A stool's user rests the feet on this part from any side, and sometimes steps on it. Take the top face of the base's hub as datum; it is 143 mm above the floor.

The base offers a flat seat out to about 62 mm radius over each of its four legs, which slope down beyond that. Four M8 screws come up through it at 53 mm radius, in line with the legs, and stand 17 mm above the datum. A 50 mm column tube rises through the centre and is put in from above afterwards.

The feet of the stool are at 299 mm radius, so it tips about a line 211 mm from the axis, midway between legs. It must stay upright, and the part unbent, under 1,300 N straight down at any point where a foot can stand. That surface should be 150 to 250 mm above the floor. Yearly need: 50,000.

The tipping line fixes the reach: at 408 mm across, the rim's edge is 7 mm inside it. The top is 49 mm above the datum, or 192 mm above the floor.

Rim, spokes and hub are one die casting in A380 aluminium, powder-coated. The rim is 26 mm wide and 15 mm deep with rounded edges. Four 18 mm spokes run over the legs, where the base supports their roots. With 1,300 N over one spoke, its root sees about 138 N m / 1,600 mm³ = 86 MPa, just over half of yield.

Thick metal would cast badly, so narrow grooves from below core rim and spokes, and the hub is hollow between four ribs and four bosses. The bosses are tapped 19.5 mm deep for the 17 mm of screw.

The centre hole is 52 mm across and cuts only the hub's top wall, since the hub is hollow below. It clears the tube by nearly 1 mm all round.

CAD program (CadQuery, mm):

```python
"""Foot ring."""

from math import cos, radians, sin, tan
import cadquery as cq

DRAFT = 1.5
CAST_FILLET = 1
M8 = dict(d=8, drill=6.8, boss=16, tapped=19.5, drilled=22, cored=26)  # diameters, then depths of its hole
LEGS = 4
BASE_FLAT_R = 70
LEG_BLEND = 40
BLEND = 60
RIB = 3
RING_SCREW_R = 53
RING_R, RING_H, RIM_W = 204, 49, 26
RIM_H = 15  # a solid rim of 13 would carry a foot, but a die casting must be cored
HUB_H, HUB_FLAT_R, HUB_GAP = 31, 42, 1
SPOKE_W, SPOKE_WEB_R, SPOKE_END_R = 18, 50, 16
RING_EDGE, RIM_EDGE, UNDER_EDGE = 5, 9, 3
RING_WALL, POCKET_EDGE, POCKET_R, HUB_RIB_R = 4.5, 3.2, 96, 29.5
RIM_WALL, RIM_RIB, GROOVE_EDGE = 6.4, 5, 1.2
GATE_FLAT = 0.7  # where the gate is sanded off at the back of the rim
TUBE_D = 50


def ring_of(radius, start=0):
    return [(radius * cos(radians(start + 90 * k)), radius * sin(radians(start + 90 * k))) for k in range(4)]


RING_SCREWS = ring_of(RING_SCREW_R)


def lean(height, angle=DRAFT):
    return height * tan(radians(angle))


def turned(*corners):
    """A body turned about Z from corners (r, z) or (r, z, fillet radius)."""
    profile = cq.Sketch().polygon([c[:2] for c in corners + corners[:1]])
    for r, z, *radius in corners:
        if radius:
            corner = cq.selectors.NearestToPointSelector((r, z, 0))
            profile = profile.reset().vertices(corner).fillet(radius[0])
    return cq.Workplane("XZ").placeSketch(profile.reset()).revolve(360, (0, 0, 0), (0, 1, 0))


def around(tool):
    """The tool repeated for every leg."""
    return cq.Workplane().newObject(
        [tool.rotate((0, 0, 0), (0, 0, 1), 360 / LEGS * k).val() for k in range(LEGS)]
    )


def new_edges(body, *parts):
    """The edges of a body that lie on no edge of the parts it was made from."""
    old = cq.Compound.makeCompound([e for part in parts for e in part.edges().vals()])
    return body.edges().filter(
        lambda e: old.distance(cq.Vertex.makeVertex(*e.positionAt(0.3).toTuple())) > 0.001
    )


def screw_hole(m, tapped):
    """A blind hole from z = 0 down: cored in the die, then drilled and tapped."""
    drill, core = m["drill"] / 2, m["drill"] / 2 - 0.15
    hole = turned((0, 0), (core, 0), (core - lean(m["cored"]), -m["cored"], CAST_FILLET), (0, -m["cored"]))
    if tapped:
        hole = hole.union(
            turned(
                (0, 0),
                (m["d"] / 2, 0),
                (m["d"] / 2, -m["tapped"]),
                (drill, -m["tapped"]),
                (drill, -m["drilled"]),
                (0, -m["drilled"] - lean(drill, 31)),
            )
        )
    return hole


def under_ring(lift=0):
    """The room under spokes and rim."""
    rim = RING_H - RIM_H + lift
    return turned(
        (0, -20),
        (RING_R + 200, -20),
        (RING_R + 200, rim),
        (RING_R - RIM_W - 12, rim, LEG_BLEND),
        (BASE_FLAT_R, lift, LEG_BLEND / 2),
        (0, lift),
    )


def ring_body(inset, edge):
    """Hub, spokes and rim down to the base, or with an inset the room inside them."""
    hub, top, outer, inner = HUB_H - inset, RING_H - inset, RING_R - inset, RING_R - RIM_W + inset
    middle = SPOKE_W / 2 - inset + RING_R / 2
    window = (
        cq.Sketch()
        .circle(inner - lean(RING_H - RIM_H))
        .push([(middle, middle)])
        .rect(RING_R, RING_R, mode="i")
        .reset()
        .vertices(">X or >Y")
        .fillet(SPOKE_END_R + inset)
        .reset()
        .vertices("<X and <Y")
        .fillet(SPOKE_WEB_R + inset)
        .reset()
    )
    windows = around(
        cq.Workplane(origin=(0, 0, -2)).placeSketch(window).extrude(RING_H + 5, taper=-DRAFT)
    )
    disc = turned(
        (0, -1),
        (outer + lean(RING_H - RIM_H), -1),
        (outer - lean(RIM_H), top, RIM_EDGE - inset),
        (inner - 8, top, BLEND),
        (HUB_FLAT_R, hub, BLEND),
        (0, hub),
    )
    wheel = disc.cut(windows)
    return new_edges(wheel, disc, windows).filter(lambda e: e.BoundingBox().zmin > hub - 1).fillet(edge)


def ring_grooves():
    """Narrow grooves core the spokes and, either side of a middle rib, the rim; they leave most of the strength."""
    mouth, floor, e, slope = RING_H - RIM_H - 1, RING_H - RIM_WALL, GROOVE_EDGE, lean(RIM_H - RIM_WALL, 2.5)
    inner, outer, wall = RING_R - (RIM_W + RIM_RIB) / 2, RING_R - (RIM_W - RIM_RIB) / 2, RING_R - RIM_WALL
    # the radii at the rib and in the outer groove are chamfers
    inside = turned(
        (BASE_FLAT_R, 0),
        (inner, 0),
        (inner, mouth),
        (inner - slope, floor - e),
        (inner - slope - 2 * e, floor + e),
        (BASE_FLAT_R, floor + e),
    )
    outside = turned(
        (outer, mouth),
        (wall, mouth),
        (wall - slope, floor - e),
        (wall - slope - e, floor),
        (outer + slope + e, floor),
        (outer + slope, floor - e),
    )
    return ring_body(RIM_WALL, e).intersect(inside).union(outside)


tapped = True

bore = TUBE_D / 2 + HUB_GAP
ribs = around(
    cq.Workplane("XZ")
    .polyline(
        [
            (HUB_RIB_R - RIB / 2, -2),
            (HUB_RIB_R + RIB / 2, -2),
            (HUB_RIB_R + RIB / 2 + lean(RING_H), RING_H - 2),
            (HUB_RIB_R - RIB / 2 - lean(RING_H), RING_H - 2),
        ]
    )
    .close()
    .extrude(SPOKE_W, both=True)
)

# hub and spoke roots are open underneath, but for four ribs and four bosses
room = ring_body(RING_WALL, POCKET_EDGE)
limit = turned((0, -2), (POCKET_R, -2), (POCKET_R - lean(RING_H, 20), RING_H), (0, RING_H))
pockets = room.intersect(limit)
pockets = new_edges(pockets, room, limit).filter(lambda e: e.Center().z > 1).fillet(CAST_FILLET)
ribbed = pockets.cut(ribs)
pockets = new_edges(ribbed, pockets, ribs).filter(lambda e: e.Center().z > 1).fillet(CAST_FILLET)
boss = turned((0, 0), (M8["boss"] / 2, 0), (M8["boss"] / 2 + lean(RING_H), RING_H), (0, RING_H))
for x, y in RING_SCREWS:
    pockets = pockets.cut(boss.translate((x, y, -2)))

body, under = ring_body(0, RING_EDGE), under_ring()
ring = body.cut(under)
ring = new_edges(ring, body, under).fillet(UNDER_EDGE)
ring = ring.cut(pockets).cut(ring_grooves())
ring = ring.cut(turned((0, 0), (bore - lean(HUB_H, 2), 0), (bore, HUB_H), (0, HUB_H)))
hole = screw_hole(M8, tapped).rotate((0, 0, 0), (1, 0, 0), 180)
for x, y in RING_SCREWS:
    ring = ring.cut(hole.translate((x, y, 0)))
gate = cq.Workplane("XZ", origin=(0, RING_R - GATE_FLAT, 0)).rect(2 * RING_R, 3 * RING_H).extrude(-RIM_W)
ring = ring.cut(gate)

result = ring
```
